This hub joins the thin steel cup of a strain wave gear to a robot's arm and carries the arm's bearing. It passes 137 N m and a tilting moment of 413 N m at the peak. Measured along the axis from the face that meets the cup: the cup's boss is 40 mm across, with a 20 mm bore and eight M5 screws on a 30 mm circle, over a 0.15 mm friction shim. A crossed roller bearing of 50 x 80 x 13 mm begins 4.05 mm further on, and its inner ring may be backed up to 57 mm diameter. The arm's face lies against the ring's far side; it has a recess 50 mm across and 3 mm deep, eight M5 screws on 38 mm, and a 4.2 mm hole for setting the angle, 8 mm off the axis on a line midway between two of these screws. We need 60 a year, for greased running inside a closed housing.

Everything here is round about one axis, so the hub is turned, then drilled and tapped from both ends. I choose 42CrMo4 because the threads work hard: 137 N m on a 15 mm radius is 9.1 kN, which the cup's eight screws must hold by friction.

A 20 mm pilot centres the cup. Behind its seat, a 57 mm shoulder backs the bearing's inner ring, and the 50 mm seat runs on beyond the ring to centre the arm. It ends 0.2 mm short of the recess floor. The arm's screws therefore squeeze the ring between shoulder and arm, and don't bottom on the hub.

The hub is only 23 mm long, so the two sets of threads overlap in depth. Turning one circle by 22.5° lets them pass each other with 2.7 mm of steel between. A 4 mm dowel is pressed in 8 mm off the axis; it sets the arm's angle and carries no torque.

The model, in CadQuery:

```python
"""Shoulder output hub.

z = 0 is the seat of the gear's fixed ring, outside this part. The face that meets the cup
is at z = -21.95, and the bearing and the arm follow below it.
"""

import cadquery as cq

PITCH = {5: 0.8}  # ISO 261
RUN_OUT = 3  # pitches of drilled hole under a blind thread
LEAD_IN = 0.5
PLAY = 0.02  # comes off every pilot
DOWEL_FIT = 0.02  # comes off the hole that a dowel is pressed into

cup, boss, bore, boss_pcd, cup_screw = 21.8, 40, 20, 30, 5
bearing_bore, bearing_w, bearing_z, inner_shoulder = 50, 13, -26, 57
out_pcd, out_screw = 38, 5

SHIM_T = 0.15
CLAMP_GAP = 0.2  # the hub stops this short of the arm's recess floor, so that the arm's screws clamp the bearing's inner ring
HUB_PILOT = 3
HUB_DOWEL = (8, 0)
HUB_DOWEL_D = 4
HUB_DOWEL_DEPTH = 6

output_z = bearing_z - bearing_w
hub_face, hub_seat = output_z - HUB_PILOT + CLAMP_GAP, -cup - SHIM_T
cup_thread, out_thread = 2.5 * cup_screw, 2 * out_screw


def tapped(places, size, depth):
    """Blind threaded holes, with the drilled hole running on below the thread."""
    return places.cboreHole(size - PITCH[size], size, depth, depth + RUN_OUT * PITCH[size])


pilot_r = (bore - PLAY) / 2
pilot_top = HUB_PILOT - cup
shoulder_r = inner_shoulder / 2
shoulder_top = -cup - 1
spigot_r = (bearing_bore - PLAY) / 2

hub = (
    cq.Workplane("XZ")
    .polyline([
        (0, pilot_top),
        (pilot_r - LEAD_IN, pilot_top),
        (pilot_r, pilot_top - LEAD_IN),
        (pilot_r, hub_seat),
        (boss / 2, hub_seat),
        (boss / 2, shoulder_top),
        (shoulder_r - LEAD_IN, shoulder_top),
        (shoulder_r, shoulder_top - LEAD_IN),
        (shoulder_r, bearing_z),
        (bearing_bore / 2, bearing_z),
        (bearing_bore / 2, output_z + 1),
        (spigot_r, output_z),
        (spigot_r, hub_face + LEAD_IN),
        (spigot_r - LEAD_IN, hub_face),
        (0, hub_face),
    ])
    .close()
    .revolve(360, (0, 0, 0), (0, 1, 0))
)

seat = cq.Workplane("XY", origin=(0, 0, hub_seat))
underside = cq.Workplane(cq.Plane(origin=(0, 0, hub_face), xDir=(1, 0, 0), normal=(0, 0, -1)))

hub = tapped(hub.copyWorkplane(seat).polarArray(boss_pcd / 2, 0, 360, 8), cup_screw, cup_thread)
hub = tapped(hub.copyWorkplane(underside).polarArray(out_pcd / 2, 22.5, 360, 8), out_screw, out_thread)
hub = hub.copyWorkplane(underside).pushPoints([HUB_DOWEL]).hole(HUB_DOWEL_D - DOWEL_FIT, HUB_DOWEL_DEPTH)

result = hub
```
